- Carries the front of a nativity stable's plank roof across two posts.
- Datum: x = 0 at mid-width, heights from the floor.
- Planks rest on its top edge: ridge at x −36, height 300, falling 22° to the left and 14.5° to the right.
- Posts lie flat against its front face, with outer edges at x ±192. They have 2.1 mm pilots, 9.5 deep, at (−179.5, 226), (−128, 246.8), (129.4, 241.2) and (178, 228.7). The posts are 12 thick and their front faces are on show.
- A 60 mm lamp behind it, centred at x 0, height 229, is seen from straight in front; at most 3 mm of its edge may be hidden.
- Worst load: 170 N down at the ridge.
- Room: x ±230; up to 15 thick.
- 300 a year, used indoors.

The top edge is given, so the open questions are depth and material. The two arms meet 36.5° out of line, and in solid wood one of them would have short grain; plywood avoids that.

The lamp limits the depth. At 32 mm, measured vertically, the lower edge hides only about 1 mm of the cap's rim. That is also strong enough: 170 N between the inner screws, 257 mm apart, gives about 10 Nm, and 10,000 / (12 x 32² / 6) is 5 MPa at the crown. The inside of the bend has a 4 mm radius.

The ends are cut plumb at x ±205, 13 mm beyond the posts. Four 3.2 mm holes are countersunk from the rear, so no screw shows in front. A 3 x 20 mm screw sunk 1 mm passes the 12 mm rafter and goes 9 mm into the post, short of its face. Holes, countersinks and outline are all routed from the rear in one set-up.

The model, in OpenSCAD:

```openscad
// Rafter, lying on its rear face: y is the height above the stable's floor, and z runs from rear to front.

$fn = 96;
eps = 0.01;

LEFT = -1;
RIGHT = 1;

// Pairs are [left, right]
FRAME_T = 12; // set to the measured sheet for each batch
RIDGE_X = -36;
RIDGE_H = 300;
SLOPE = [22, 14.5];
RAFTER_HALF = 205;
RAFTER_DROP = 32;
RAFTER_CROOK_R = 4;
POST_OUTER = 192;
KNEE_H = 144;
BRACE_LEAN = 26;
POST_W = [25, 28];
BRACE_W = [20, 23];
SCREW_HEAD_D = 6;
SCREW_SUNK = 1;
CLEARANCE_D = 3.2;
POST_X = [for (side = [LEFT, RIGHT]) side * (POST_OUTER - at(POST_W, side) / 2)];

// The value of a [left, right] pair on one side.
function at(pair, side) = pair[side == LEFT ? 0 : 1];

function reverse(list) = [for (i = [len(list) - 1 : -1 : 0]) list[i]];

// Height of the gable's top edge.
function roof_h(x) = RIDGE_H - abs(x - RIDGE_X) * tan(at(SLOPE, x < RIDGE_X ? LEFT : RIGHT));

function roof_line(half, drop = 0) = [for (x = [half, RIDGE_X, -half]) [x, roof_h(x) - drop]];

// Where a line along the brace, so far across from its lower edge, meets the roof line less drop.
function brace_point(side, across, drop = 0) =
    let (
        x = side * (POST_OUTER - at(POST_W, side)),
        h = KNEE_H + across / sin(BRACE_LEAN),
        lean = tan(BRACE_LEAN),
        rise = (roof_h(x) - drop - h) / (1 - lean * tan(at(SLOPE, side)))
    )
    [x - side * rise * lean, h + rise];

// The middles of a post's two laps on the rafter.
function lap_screws(side) =
    let (x = at(POST_X, side), drop = RAFTER_DROP / 2)
    [[x, roof_h(x) - drop], brace_point(side, at(BRACE_W, side) / 2, drop)];

// Clearance hole with a 90 degree countersink at z = 0.
module screw_hole() {
    sink_r = SCREW_HEAD_D / 2 + SCREW_SUNK;
    translate([0, 0, -eps]) {
        cylinder(d = CLEARANCE_D, h = FRAME_T + 2 * eps);
        cylinder(r1 = sink_r + eps, r2 = 0, h = sink_r + eps);
    }
}

module rafter() {
    difference() {
        linear_extrude(FRAME_T)
            offset(r = -RAFTER_CROOK_R) offset(delta = RAFTER_CROOK_R)
                polygon(concat(roof_line(RAFTER_HALF), reverse(roof_line(RAFTER_HALF, RAFTER_DROP))));

        // The screws enter from the underside
        for (p = concat(lap_screws(LEFT), lap_screws(RIGHT)))
            translate(p) screw_hole();
    }
}

rafter();
```
